Four of these brackets stand out from the back of a 6.2 kg switch and straddle an overhead busway housing, so that one person can offer the box up and let it hang. The housing measures 155 mm over two upright lips, each 3 mm thick with its front face 7.5 mm behind the box, and each bracket's inner face lies 78.25 mm from the box's mid-height. A clamp saddle, 34.8 mm wide inside, sits over the bracket on an M6 stud 20 mm behind the box; through it a pull on the switch's handle can load one bracket with 300 N away from the busway. An opening in the box's back begins 20 mm inward of the bracket's inner face. Yearly need: 8,000, for indoor use.

The bracket must find the lip by itself, because the installer's hands are holding the box. Its outer 12 mm is therefore bent away at 25 degrees, which widens the mouth by about 5 mm on each side. Behind the flare a straight arm leaves 0.75 mm to the lip when the box is centred.

I cut it by laser from 3 mm DC01 and fold it; 8,000 simple pieces a year do not depend on a die. It is welded to the box and coated with it. A 6 mm hole is drilled for the press-in stud.

The foot turns inwards, 17 mm deep, and ends short of the opening in the box's back. At 3 mm thick it also leaves 4.5 mm to the lip. Its flat part is 14 x 30 mm, enough for spot welds. With a weld at the middle of that flat, the 300 N pull bends the foot with at most 300 × 11.5 / (30 × 3² / 6) = 77 MPa.

The 30 mm width leaves the saddle 2.4 mm on each side.

CAD program (CadQuery, mm):

```python
"""Hanger."""

from math import cos, radians, sin, tan
import cadquery as cq


def polar(r, angle):
    return r * cos(radians(angle)), r * sin(radians(angle))


PLATE = 3
STUD_M6 = 6
HANGER_W = 30
HANGER_L = 32
CLAMP_Y = 20

LIP_ANGLE = 25

knee = (HANGER_L + 2, PLATE / 2)
lip = polar(12, LIP_ANGLE)
tip = (knee[0] + lip[0], knee[1] + lip[1])
side = polar(PLATE / 2, LIP_ANGLE + 90)  # from the centre line to the lip's upper face
miter = PLATE / 2 * tan(radians(LIP_ANGLE / 2))

# The section with sharp bends
upper = [
    (0, -17),
    (0, PLATE),
    (knee[0] - miter, PLATE),
    (tip[0] + side[0], tip[1] + side[1]),
]
lower = [
    (tip[0] - side[0], tip[1] - side[1]),
    (knee[0] + miter, 0),
    (PLATE, 0),
    (PLATE, -17),
]


def bend_edges(a, b):
    """The edges across the sheet at two corners of the section."""
    return cq.selectors.NearestToPointSelector((0, *a)) + cq.selectors.NearestToPointSelector((0, *b))


result = (
    cq.Workplane("YZ")
    .polyline(upper + lower)
    .close()
    .extrude(HANGER_W / 2, both=True)
    # Inside and outside of the bends
    .edges(bend_edges(lower[2], upper[2]))
    .fillet(PLATE)
    .edges(bend_edges(upper[1], lower[1]))
    .fillet(2 * PLATE)
    .cut(cq.Workplane("XY").center(0, CLAMP_Y).circle(STUD_M6 / 2).extrude(PLATE))
)
```
